A robot's upper arm hangs between two supports. The driven one locates it sideways; this piece is the other support, and must float.

Datum: shoulder axis; z = 0 is the piece's inner face. Angles are from the arm's line unless stated.

- Bearing 40 × 52 × 7 mm in a fixed cheek, from z = −9 to −2.
- Three 14 mm tubes end at z = 1.5, at radius 54 mm and −35°, 55° and 85°; M5 threads inside.
- Fixed 10 mm stop pins at radius 39 mm, −53.4° and 201.4° from horizontal, up to z = 5. They must stop the arm at 13.5° and 84.5°.
- A sensor at radius 38 mm, 20° from horizontal, needs a metal edge with the arm at 78°.
- The skin begins at z = 7.
- Peak torque onto a stop: 38 N·m.
- 60 a year.

One piece does three jobs here: hub, tube holder and stop. I cut the outline by laser from thick aluminium plate, then mill it down to a 5 mm web with the hub standing out. Hub and tube seats come from one set-up, so they stay in line.

The hub is 39.98 mm and slides in the bearing. Its 43 mm shoulder stops 0.5 mm short of the inner ring, which leaves the driven side alone to locate the arm. A 30 mm hole lightens the hub.

The tubes enter seats 1.5 mm deep, so the seats take shear and the countersunk M5 screws only clamp.

The outline runs tangent from an R24 hub to R9 lobes. Its two straight flanks meet the stop pins at the required angles, and the lower one also passes the sensor at 78°. At peak torque a pin pushes with 38 / 0.026 = 1,460 N, which may dent the flank. I accept that for a fault.

The model, in CadQuery:

```python
"""Idle arm. Its inner face is on Z = 0. Its hollow hub floats in the fixed cheek's bearing, so that the driven support alone locates the arm sideways."""

import math
import cadquery as cq


def polar(radius, angle, about=(0, 0)):
    return (about[0] + radius * math.cos(math.radians(angle)), about[1] + radius * math.sin(math.radians(angle)))


CLEAR = {3: 3.4, 4: 4.5, 5: 5.5}
SUNK_HEAD = 2.24  # ISO 10642, times the thread
BEARINGS = {"698": (8, 19, 6), "6900": (10, 22, 6), "F6802": (15, 24, 5), "6803": (17, 26, 5), "6808": (40, 52, 7), "6808NR": (40, 52, 7), "RB6013": (60, 90, 13)}
LEAD_IN = 0.5
SLIP = 0.02
HUB_FLOAT = 0.5
CHEEK_T = 8
IDLE_CHEEK_Z = 54
ARM_Z, ARM_T = 64, 5
TUBE_R, TUBE_ANGLES, TUBE_LOBE, IDLE_HUB = 54, (-35, 55, 85), 9, 24
TUBES = [polar(TUBE_R, a) for a in TUBE_ANGLES]
TUBE_D = 14
TUBE_SEAT = 1.5


def around(circles):
    """The outline that runs anticlockwise round circles (x, y, r) and along their tangents; a negative r is a hollow."""
    spans = []
    for (xa, ya, ra), (xb, yb, rb) in zip(circles, circles[1:] + circles[:1]):
        side = math.degrees(math.atan2(yb - ya, xb - xa) - math.acos((ra - rb) / math.hypot(xb - xa, yb - ya)))
        spans.append((polar(ra, side, (xa, ya)), polar(rb, side, (xb, yb))))
    outline = cq.Workplane("XY").moveTo(*spans[0][0])
    for (_, end), (onward, _) in zip(spans, spans[1:] + spans[:1]):
        outline = outline.lineTo(*end).tangentArcPoint(onward, relative=False)
    return outline.close()


def seat(diameter, depth):
    """A bore from its mouth to its floor, with a lead-in."""
    radius = diameter / 2
    return (
        cq.Workplane("XZ")
        .polyline([(0, 0), (radius + LEAD_IN, 0), (radius, LEAD_IN), (radius, depth), (0, depth)])
        .close()
        .revolve(360, (0, 0), (0, 1))
    )


bore, _, width = BEARINGS["6808"]
cheek = IDLE_CHEEK_Z + CHEEK_T - ARM_Z

shoulder = cq.Workplane("XY").circle((bore + 3) / 2).extrude(cheek + HUB_FLOAT)
hub = (
    cq.Workplane("XY")
    .circle((bore - SLIP) / 2)
    .extrude(cheek - width)
    .faces("<Z")
    .edges()
    .chamfer(LEAD_IN)
)

arm = (
    around([(0, 0, IDLE_HUB)] + [(*spot, TUBE_LOBE) for spot in TUBES])
    .extrude(ARM_T)
    .union(shoulder)
    .union(hub)
)
for spot in TUBES:
    arm = arm.cut(seat(TUBE_D, TUBE_SEAT).translate((*spot, 0)))

# Clearance holes, countersunk for ISO 10642.
result = (
    arm.faces(">Z")
    .workplane(origin=(0, 0, ARM_T))
    .hole(bore - 10)
    .pushPoints(TUBES)
    .cskHole(CLEAR[5], SUNK_HEAD * 5, 90)
)
```
